This shaft takes torque from a motor coupling to a rope drum on a walking robot. Four are needed a year: two drive hips and two drive knees, and I want one part for both.

Measure from the drum-side face of the inboard bearing. The outboard bearing's drum-side face is at 52 mm; plate tolerances can move it by 0.3 mm. Both bearings are 12 x 24 x 6. The drums have a 14 mm bore and a 5 x 5 x 12 square-ended key, centred at 7.65 mm for a hip and 33.5 mm for a knee. The coupling's hub sits from 62 to 75 mm, with a 12 mm bore and a 4 x 4 x 12 key.

The worst load is on the knee: 16 N m, with the ropes pulling 1,000 N sideways at 27.5 mm. The drums slide on from the inboard end before that bearing is fitted.

One shaft for both joints means a keyway for either drum, so there are two 5 mm keyways in the 14 mm body and a 4 mm one under the coupling. The round end of the hip's keyway runs 1.2 mm past the shoulder into the inboard bearing's seat. The ring still has over 4.5 mm of whole seat, but the edges there must be deburred before the bearing goes on.

The ropes bend it most. Between bearing centres 58 mm apart, 1,000 × 30.5 × 27.5 / 58 = 14.5 N m. In the 14 mm body less its 3 mm deep keyway, that is about 73 MPa, and the keyway's milled end raises it at least 1.6 times, to some 117 MPa. It partly reverses as the shaft turns. That is above the usual fatigue strength of 6061, about 95 MPa, so I use 7075-T6.

The body is 51.4 mm long between its shoulders, 0.6 mm less than the space between the bearings. The shaft floats by that much, and the plates' tolerance cannot squeeze the bearings. Both ends are 12 mm, for the bearings and the hub.

It is turned from both ends, the keyways are milled in V-blocks, and the seats are ground.

CAD program (CadQuery, mm):

```python
"""Drum shaft. Hips and knees share it, so it has a keyway for either drum."""

import cadquery as cq

LEG_X = 113
LEAD_IN = 0.3
DRUM_BEARING = (12, 24, 6, 15.8, 16.4)  # 6901
PLATE_T = 3
INNER_X = 79  # inner face of an inner plate
SPACER_L = 50
OUTER_X = INNER_X + PLATE_T + SPACER_L  # inner face of an outer plate
PIN_PLAY = 0.02
SHORT_SPACER_L = 1
BEARING_IN_PLATE = 2
SHAFT_D = 14
SHAFT_ENDS = (65, 156)
SHAFT_FLOAT = 0.6  # between its bearings, for the plates' tolerance
BEARING_FACES = (INNER_X + BEARING_IN_PLATE, OUTER_X + PLATE_T - BEARING_IN_PLATE)
SHAFT_BODY = (BEARING_FACES[0] + SHAFT_FLOAT / 2, BEARING_FACES[1] - SHAFT_FLOAT / 2)
DRUM_KEY = (5, 12, 3, 2.3)  # DIN 6885 B, which bears over its whole length: width, length, depth in the shaft and in the hub
HUB_KEY = (4, 12, 2.5, 1.8)  # DIN 6885 B
KEY_END_PLAY = 0.1
JAW_COUPLING = (32, 13, 11)  # diameter, length of a hub, gap between the hubs
JAW_COUPLING_X = 143
HUB_KEY_X = JAW_COUPLING_X + JAW_COUPLING[1] / 2
PULLEY_W = 12
PULLEY_GROOVE_AT = 2.25
HIP_PULLEY_OUT = -17.5
KEYED_L = DRUM_KEY[1]
IDLER_W = 21.7
IDLER_OUT = HIP_PULLEY_OUT + PULLEY_W / 2 + SHORT_SPACER_L + IDLER_W / 2
IDLER_GROOVE_AT = 4.85
ROPE_X = {"hip": LEG_X + HIP_PULLEY_OUT - PULLEY_GROOVE_AT, "knee": LEG_X + IDLER_OUT - IDLER_GROOVE_AT}
HIP_DRUM_OUT = 1.4  # off its rope's plane, so that its hub clears the inner plate
DRUM_X = {"hip": ROPE_X["hip"] + HIP_DRUM_OUT, "knee": ROPE_X["knee"]}
DRUM_KEY_X = {"hip": DRUM_X["hip"] - KEYED_L / 2, "knee": DRUM_X["knee"] + KEYED_L / 2}
X = (1, 0, 0)
Z = (0, 0, 1)


def keyway_in_shaft(key, shaft_d, z):
    plane = cq.Plane(origin=(shaft_d / 2 - key[2], 0, z), xDir=Z, normal=X)
    return cq.Workplane(plane).slot2D(key[1] + KEY_END_PLAY + key[0], key[0]).extrude(SHAFT_D)


def shaft_profile():
    """z is the distance from the robot's middle; the inboard bearing's drum-side face, from which the brief measures, is at z = 81."""
    (a, d), (b, c), e = SHAFT_ENDS, SHAFT_BODY, 0.5
    r, big = (DRUM_BEARING[0] - PIN_PLAY / 2) / 2, (SHAFT_D - PIN_PLAY) / 2
    return [(0, a), (r - e, a), (r, a + e), (r, b), (big - LEAD_IN, b), (big, b + LEAD_IN), (big, c - LEAD_IN), (big - LEAD_IN, c), (r, c), (r, d - e), (r - e, d), (0, d)]


SHAFT_KEYS = [*((DRUM_KEY, SHAFT_D, x) for x in DRUM_KEY_X.values()), (HUB_KEY, DRUM_BEARING[0], HUB_KEY_X)]

shaft = cq.Workplane("XZ").polyline(shaft_profile()).close().revolve(360, (0, 0, 0), (0, 1, 0))
for key in SHAFT_KEYS:
    shaft = shaft.cut(keyway_in_shaft(*key))

result = shaft
```
